In a robot reducer, two cranks turn at 600 rpm and swing a pair of discs in opposite directions. Distances are from the plane midway between the discs; 20,000 cranks a year.

- Discs: 8 mm wide, 0.1 mm apart, orbit radius 0.9 mm, bores 26.5 mm. Caged rollers of 3 x 8 mm run directly on the crank, and each cage has a 0.5 mm rim on its outer side.
- Outside the rollers on each side: a 1 mm washer, then a tapered bearing of 12 mm bore whose outer end is at 21.15 mm.
- In front: a gear hub 4.1 mm thick, from 25.15 to 29.25 mm, removable and timed to the eccentrics. Standard 11 mm shaft circlips are available.
- Front room ends at 33 mm.
- Emergency stop: 10.4 N m from the gear, about 10 kN at each bearing.
- Play between gear and crank adds to the joint's backlash.

Rollers of 3 mm in a 26.5 mm bore leave 20.5 mm for the eccentrics. Each is 8.65 mm wide, which covers the roller and its cage rim. They are tracks, so the crank is 16MnCr5, turned from bar, carburised and ground: a hard skin over a tough core.

The front end is 11 mm across, so that the bearing slides over it to its 12 mm seat. It carries ten spline teeth with round-bottomed spaces, end-milled because a hob would run out into the journal. At the 8.4 mm root, 10.4 N m gives 89 MPa in torsion. Two circlip grooves hold the gear, and the spline ends inside the second.

Round undercuts beside the eccentrics give the grinding wheel room. They are also the weak section, at 11.6 mm. With 10 kN acting at the tapered bearing's load centre, 4.4 mm away, bending is about 290 MPa. Centre holes at both ends carry the crank for grinding, and a drilled mark shows the timing.

Where two plain eccentrics meet, the wheel has no room: there is a sharp corner under a step of up to 1.8 mm, and the rollers start 0.05 mm from it. So each eccentric has a relief 0.5 mm wide and 0.3 mm deep at the step, turned before hardening; it leaves the rollers 7.55 mm of track.

CAD program (FreeCAD, mm):

```python
"""Crankshaft.

Its axis is Z and its front end is on z = 0, so the plane midway between the discs is at z = -31.65. GEAR_DEPTH, GEAR_CLIPS,
LAND_DEPTH and MIDDLE are depths from the reducer's output face, which lies 1.5 in front of that end.
"""

import math
import FreeCAD as App
import Part
from FreeCAD import Vector

EDGE = 0.5  # chamfer on turned edges and lead-ins
SMALL_EDGE = 0.3
DRILL_POINT = 118
ECCENTRICITY = 0.9
DISC_W = 8
DISC_PLAY = 0.1  # beside and between the discs
ECCENTRIC_D = 20.5
CAGE_RIM = 0.5
GEAR_DEPTH, GEAR_W = 3.5, 4.5
GEAR_FLOAT = 0.05  # between the circlips, when these lie on the outer flanks of their grooves
GEAR_SPOT = 0.4
MARK_D, MARK_ANGLE = 0.8, -54  # timing marks, from the spline tooth over the front eccentric
CRANK_MARK_RADIUS = 3.2
SPLINE_TEETH, SPLINE_D, SPLINE_PITCH_D = 10, 11, 10
SPLINE_ROOT_R, SPLINE_FLANK_ANGLE = 0.8, 25
MAIN_W = 13
TAPER_BORE = 12
TAPER_W = 11.5
GEAR_CLIP_T, GEAR_GROOVE_D, GEAR_GROOVE_W = 1, 10.5, 1.1  # DIN 471, 11
TAPER_PRESS = 0.01
HEAD_T = 12
WASHER_T = 1
CRANK_DEPTH = 1.5
CENTRE_D, CENTRE_SINK_D, CENTRE_L = 1.6, 3.6, 3.5  # centre holes like DIN 332 A 1.6 x 3.35, but sunk a little wider
JOURNAL_D = TAPER_BORE + TAPER_PRESS
UNDERCUT_D, UNDERCUT_W = 11.6, 1  # round reliefs for the grinding wheel
STEP_RELIEF_W, STEP_RELIEF = 0.5, 0.3  # width and depth, on each eccentric where it meets the other; turned before hardening
LAND_DEPTH = HEAD_T + MAIN_W
LAND_W = 2 * DISC_W + 3 * DISC_PLAY
MIDDLE = LAND_DEPTH + LAND_W / 2
ECCENTRIC_W = LAND_W / 2 + CAGE_RIM
CUP_REACH = ECCENTRIC_W + WASHER_T + TAPER_W  # from the middle to the back of each cup
CRANK_L = MIDDLE + CUP_REACH - CRANK_DEPTH
CRANK_MIDDLE = MIDDLE - CRANK_DEPTH
SPLINE_L = MIDDLE - CUP_REACH - CRANK_DEPTH
GEAR_CLIPS = [GEAR_DEPTH + GEAR_SPOT - GEAR_CLIP_T, GEAR_DEPTH + GEAR_W]
GEAR_GROOVES = [GEAR_CLIPS[0] - CRANK_DEPTH, GEAR_CLIPS[1] + GEAR_CLIP_T + GEAR_FLOAT - GEAR_GROOVE_W - CRANK_DEPTH]
SPLINE_CUT = GEAR_GROOVES[1] + 0.5
UNDERCUTS = [CRANK_MIDDLE + side * (ECCENTRIC_W + UNDERCUT_W / 2) for side in (-1, 1)]
ORIGIN, AXIS = Vector(0, 0, 0), Vector(0, 0, 1)


def polar(radius, angle):
    return Vector(radius * math.cos(math.radians(angle)), radius * math.sin(math.radians(angle)), 0)


def chamfered(corners):
    """The points, on the XZ plane, of a closed outline of (diameter, depth[, chamfer]) corners."""
    spots = [Vector(corner[0] / 2, 0, -corner[1]) for corner in corners]
    points = []
    for k, corner in enumerate(corners):
        if len(corner) == 2:
            points.append(spots[k])
        else:
            points += [spots[k] + (other - spots[k]).normalize() * corner[2] for other in (spots[k - 1], spots[(k + 1) % len(spots)])]
    return points


def turned(corners):
    points = chamfered(corners)
    return Part.Face(Part.makePolygon(points + points[:1])).revolve(ORIGIN, AXIS, 360)


def spot(d):
    """A spot-drilled mark of 90 degrees."""
    return Part.makeCone(0, d / 2, d / 2, Vector(0, 0, -d / 2))


def centre_hole():
    sink = (CENTRE_SINK_D - CENTRE_D) / 2 / math.tan(math.radians(30))
    point = CENTRE_D / 2 / math.tan(math.radians(DRILL_POINT / 2))
    return turned([(0, 0), (CENTRE_SINK_D, 0), (CENTRE_D, sink), (CENTRE_D, CENTRE_L), (0, CENTRE_L + point)])


def spline_flank(length):
    """Foot and head of the upper flank of a spline space that is centred on +X."""
    foot = Vector(SPLINE_PITCH_D / 2, 0, 0) + polar(SPLINE_ROOT_R, 90 + SPLINE_FLANK_ANGLE)
    return foot, foot + polar(length, SPLINE_FLANK_ANGLE)


def ring(outer, inner, length, at=0.0):
    """A plain ring whose front lies at the depth given."""
    back = Vector(0, 0, -at - length)
    return Part.makeCylinder(outer / 2, length, back).cut(Part.makeCylinder(inner / 2, length, back))


outline = [(0, 0), (SPLINE_D, 0, SMALL_EDGE), (SPLINE_D, SPLINE_L - EDGE), (JOURNAL_D, SPLINE_L), (JOURNAL_D, CRANK_L, EDGE), (0, CRANK_L)]
foot, head = spline_flank(1.5)
low_foot, low_head = Vector(foot.x, -foot.y, 0), Vector(head.x, -head.y, 0)
root = Part.Arc(foot, Vector(SPLINE_PITCH_D / 2 - SPLINE_ROOT_R, 0, 0), low_foot).toShape()
flanks = Part.makePolygon([low_foot, low_head, head, foot])
space = Part.Face(Part.Wire([root] + flanks.Edges)).extrude(Vector(0, 0, -SPLINE_CUT))
centre, mark = centre_hole(), spot(MARK_D)
clip_grooves = [ring(JOURNAL_D, GEAR_GROOVE_D, GEAR_GROOVE_W, at) for at in GEAR_GROOVES]

crank = turned(outline)
crank = crank.cut([Part.makeTorus((UNDERCUT_D + UNDERCUT_W) / 2, UNDERCUT_W / 2, Vector(0, 0, -at)) for at in UNDERCUTS])
crank = crank.cut(clip_grooves)
crank = crank.cut([space.rotated(ORIGIN, AXIS, (k + 0.5) * 360 / SPLINE_TEETH) for k in range(SPLINE_TEETH)])

eccentric_l = ECCENTRIC_W - STEP_RELIEF_W
relief_r = ECCENTRIC_D / 2 - STEP_RELIEF
crank = crank.fuse([
    Part.makeCylinder(ECCENTRIC_D / 2, eccentric_l, Vector(ECCENTRICITY, 0, STEP_RELIEF_W - CRANK_MIDDLE)),
    Part.makeCylinder(relief_r, STEP_RELIEF_W, Vector(ECCENTRICITY, 0, -CRANK_MIDDLE)),
    Part.makeCylinder(relief_r, STEP_RELIEF_W, Vector(-ECCENTRICITY, 0, -CRANK_MIDDLE - STEP_RELIEF_W)),
    Part.makeCylinder(ECCENTRIC_D / 2, eccentric_l, Vector(-ECCENTRICITY, 0, -CRANK_MIDDLE - ECCENTRIC_W)),
]).removeSplitter()

back_centre = centre.rotated(Vector(0, 0, -CRANK_L / 2), Vector(1, 0, 0), 180)
crank = crank.cut([centre, back_centre, mark.translated(polar(CRANK_MARK_RADIUS, MARK_ANGLE))])

result = crank.removeSplitter()
Part.show(result)
```
